I need the lowest segment of a prosthetic index finger, 20 a year. Datum: middle of the knuckle, x along the hinge, y to the back, z toward the tip.

In the palm, two eyes of 3.6 mm radius from x = ±2.75 to ±5.5 hold a 2 mm pin; a flat at z = 0 reaches back to y = 14. The next segment hinges at z = 28.5 on a 5 mm wide tongue, at most 3.6 mm in radius, and its back reaches y = 11.5. Palm and next segment are bevelled at 46° in front, and both joints bend 90°.

A 0.8 mm line from the palm rounds this hinge at 4 mm radius and goes to the back of the next tongue, also at 4 mm. A second line starts here, behind a 3.5 mm washer under the upper hinge, and pulls 190 N. The tendon runs 5.3 mm in front. A 2 mm latex loop opens the knuckle, strands at x = ±3.5, y = 4.6. An open finger takes 30 N backward at z = 72.5.

A backward push is the hard case: 30 x 72.5 = 2,175 N mm at the knuckle. A stop 6 mm behind the pin would see over 360 N. A spine reaches back to 14 mm, and only its outer 3 mm butts, so the load is 2,175 / 12.5 = 174 N. From z = 16 the spine falls to 11.5 mm to meet the next segment.

The lower tongue is 5 mm wide with a radius of 3.6 mm, which puts the line's middle at 4. Two eyes above hold the next pin. Both fronts are bevelled at 46°, so each joint clears 92°.

The second line's washer sits in a pocket 7.5 mm behind the upper hinge and bears 190 N on 8.3 mm², or 23 MPa. The latex lies in a groove round a peg, open to the back so that it can be renewed.

PETG, filament-printed solid on its back, puts the layers along the finger and through the eyes.

The model, in CadQuery:

```python
"""Index base."""

import math
import cadquery as cq

RUN_D = 2.2
GLUE_D = 2.1
FIT_PLAY = 0.15
GLUE_LINE = 0.1
INDEX_L = (28.5, 27, 22)
FINGER_RANGES = (90, 90, 70)
FINGER_W, DIGIT_BACK = (13.4, 13, 12.4), 6  # widths; hinge edge to the flat back
FINGER_FRONT = 7.5  # hinge edge to the round front
FINGER_TENDON = 5.3  # hinge edge to the tendon
FRONT_R, BACK_CHAMFER = 5.8, 0.8
FINGER_BEVEL = 46
TENDON_BORE = 2.2
BORE_SET, MOUTH_R, MOUTH_TURN = 0.75, 4, 46  # the bore lies behind the tendon, and curves forward into each bevel to give it a round lip
THROAT_D, DRILL_PAST = 1.2, 1
TONGUE_X = 2.5
HINGE_SKIN = 1.2
HINGE_PLAY = 0.25
FINGER_EYE_R = 3.6  # eyes and tongue round the root of each notch, which stays sharp only at the sides
FINGER_STOPS = (14, 11.5, DIGIT_BACK)  # hinge edge to the back, at each joint
STOP_LAND, STOP_RELIEF, SPINE_LEAN, SPINE_KNEE = 3, 0.3, 18, 16  # a spine butts only on its outer land; its flanks lean in, and it falls to the next stop from its knee
PUNCH_D = 1  # a pin goes in from the far side and takes a drop of glue there; it is driven out through this notch
CORD_D = 2
CORD_BORE = 2.2
CORD_X, CORD_LOOP_Z = 3.5, 13  # looped behind the eyes and through the back of a base, it opens the knuckle with 21 N mm against 5 of weight
LINE_D, LINE_X, LINE_BORE = 0.8, 1.2, 2  # braided UHMWPE, 900 N; its lane where two share a tongue, and its bore
LINE_R = FINGER_EYE_R + LINE_D / 2  # its radius on a finger's plain tongue; the radii set the ratios
FINGER_LINES = [((0, LINE_R), (LINE_X, LINE_R)), ((-LINE_X, LINE_R * FINGER_RANGES[2] / FINGER_RANGES[1]), (0, LINE_R))]  # lane and radius where each is paid out, and taken up
LINE_DROPS = (0, 12)
LINE_WASHER = (1.3, 3.5, 0.3)
FINGER_SEAT = 7.5


def tan(degrees):
    return math.tan(math.radians(degrees))


def sin(degrees):
    return math.sin(math.radians(degrees))


def cos(degrees):
    return math.cos(math.radians(degrees))


def rod(start, direction, d, length):
    return cq.Solid.makeCylinder(d / 2, length, cq.Vector(start), cq.Vector(direction))


def across(z, d, x0, x1):
    """A round bar along x at a height z."""
    return rod((x0, 0, z), (1, 0, 0), d, x1 - x0)


def round_tongue(lane, r, angle, z=0):
    """A point of a line, so many degrees from the front round the underside of a tongue at a height z, and its heading toward the tip."""
    return cq.Vector(lane, -r * cos(angle), z - r * sin(angle)), cq.Vector(0, -sin(angle), cos(angle))


length, width, back = INDEX_L[0], FINGER_W[0], FINGER_STOPS[0]
far = FINGER_FRONT + 1
half, top_half = [w / 2 - HINGE_SKIN for w in FINGER_W[:2]]  # half the width over the eyes of each hinge

shoulder = DIGIT_BACK - BACK_CHAMFER
spine_x = width / 2 - (back - shoulder) * tan(SPINE_LEAN)
part = (
    cq.Workplane("XY")
    .polyline([
        (-width / 2, -FINGER_FRONT), (width / 2, -FINGER_FRONT), (width / 2, shoulder),
        (spine_x, back), (-spine_x, back), (-width / 2, shoulder),
    ])
    .close()
    .extrude(length)
    .edges("|Z and <Y").fillet(FRONT_R)
    .edges("|Z and >Y").chamfer(BACK_CHAMFER)
)

# bevels, the fall of the spine, and the relief of its stop
for points in [
    [(0, 0), (-far, far * tan(FINGER_BEVEL)), (-far, 0)],
    [(0, length), (-far, length), (-far, length - far * tan(FINGER_BEVEL))],
    [(FINGER_STOPS[1], length), (back, SPINE_KNEE), (back, length)],
    [(-far, 0), (back - STOP_LAND, 0), (back - STOP_LAND, STOP_RELIEF), (-far, STOP_RELIEF)],
]:
    part = part.cut(cq.Workplane("YZ").polyline(points).close().extrude(width, both=True))

# the line's bore from this tongue to the next
(low_lane, pays), (high_lane, takes) = FINGER_LINES[0]
slant = math.degrees(math.asin((pays + takes) / length))
start = round_tongue(low_lane, pays, -slant)[0]
end = round_tongue(high_lane, -takes, -slant, length)[0]
heading = (end - start).normalized()
part = part.cut(rod(start - heading * DRILL_PAST, heading, LINE_BORE, (end - start).Length + 2 * DRILL_PAST))

# the upper hinge: room for a tongue with its lines on it, the notches for pin and punch, and two eyes
room_x = TONGUE_X + HINGE_PLAY
part = (
    part
    .cut(across(length, 2 * (LINE_R + HINGE_PLAY) + LINE_D, -room_x, room_x))
    .cut(across(length, RUN_D, -2 * top_half, -top_half))
    .cut(across(length, PUNCH_D, top_half, 2 * top_half))
    .union(across(length, 2 * FINGER_EYE_R, -top_half, -room_x))
    .union(across(length, 2 * FINGER_EYE_R, room_x, top_half))
    .cut(across(length, GLUE_D, -top_half, top_half))
)

# the tendon's bore curves out through both bevels
bore_y = FINGER_TENDON - BORE_SET
end_y = bore_y + MOUTH_R * (1 - cos(MOUTH_TURN))
lip_z = end_y * tan(FINGER_BEVEL)
bend_z = lip_z + MOUTH_R * sin(MOUTH_TURN)
out_y, out_z = end_y + TENDON_BORE * sin(MOUTH_TURN), lip_z - TENDON_BORE * cos(MOUTH_TURN)
tendon_way = (
    cq.Workplane("YZ")
    .moveTo(-out_y, out_z)
    .lineTo(-end_y, lip_z)
    .tangentArcPoint((-bore_y, bend_z), relative=False)
    .lineTo(-bore_y, length - bend_z)
    .tangentArcPoint((-end_y, length - lip_z), relative=False)
    .lineTo(-out_y, length - out_z)
    .wire()
)
tendon_plane = cq.Plane(origin=(0, -out_y, out_z), xDir=(1, 0, 0), normal=(0, sin(MOUTH_TURN), cos(MOUTH_TURN)))
part = part.cut(cq.Workplane(tendon_plane).circle(TENDON_BORE / 2).sweep(tendon_way))

# the second line starts in a finger's base: the washer's pocket, and the throat before it
leaves, heading = round_tongue(*FINGER_LINES[1][0], 90 - LINE_DROPS[1], length)
seat = leaves + heading * ((FINGER_SEAT - leaves.y) / heading.y)
part = (
    part
    .cut(rod(seat, heading * -1, LINE_WASHER[1] + 2 * GLUE_LINE, FINGER_STOPS[1]))
    .cut(rod(seat, heading, THROAT_D, (seat - leaves).Length))
)

# the elastic goes up one bore, round a groove in the back, and down the other
cord_y = FINGER_EYE_R + CORD_D / 2
groove = CORD_BORE / 2 + FIT_PLAY
inner, outer = CORD_X - groove, CORD_X + groove
loop = cq.Workplane("XZ", origin=(0, back, CORD_LOOP_Z))
cord_groove = (
    loop
    .moveTo(-outer, 0)
    .threePointArc((0, outer), (outer, 0))
    .lineTo(inner, 0)
    .threePointArc((0, inner), (-inner, 0))
    .close()
    .extrude(back - (cord_y - groove))
)
spine_gap = (
    cq.Workplane("XZ", origin=(0, back, CORD_LOOP_Z))
    .moveTo(-width / 2, 0)
    .lineTo(-width / 2, outer)
    .lineTo(width / 2, outer)
    .lineTo(width / 2, 0)
    .lineTo(inner, 0)
    .threePointArc((0, inner), (-inner, 0))
    .close()
    .extrude(back - (DIGIT_BACK + CORD_D))
)
cord_bores = (
    cq.Workplane("XY")
    .pushPoints([(-CORD_X, cord_y), (CORD_X, cord_y)])
    .circle(CORD_BORE / 2)
    .extrude(CORD_LOOP_Z)
)
part = part.cut(cord_groove).cut(spine_gap).cut(cord_bores)

# the lower hinge: room for two eyes, the notches for pin and punch, and the tongue
eye_room_d = 2 * (FINGER_EYE_R + HINGE_PLAY)
part = (
    part
    .cut(across(0, eye_room_d, -half - HINGE_PLAY, -TONGUE_X))
    .cut(across(0, eye_room_d, TONGUE_X, half + HINGE_PLAY))
    .cut(across(0, RUN_D, -2 * half, -half))
    .cut(across(0, PUNCH_D, half, 2 * half))
    .union(across(0, 2 * LINE_R - LINE_D, -TONGUE_X, TONGUE_X))
    .cut(across(0, RUN_D, -TONGUE_X, TONGUE_X))
)

result = part
```
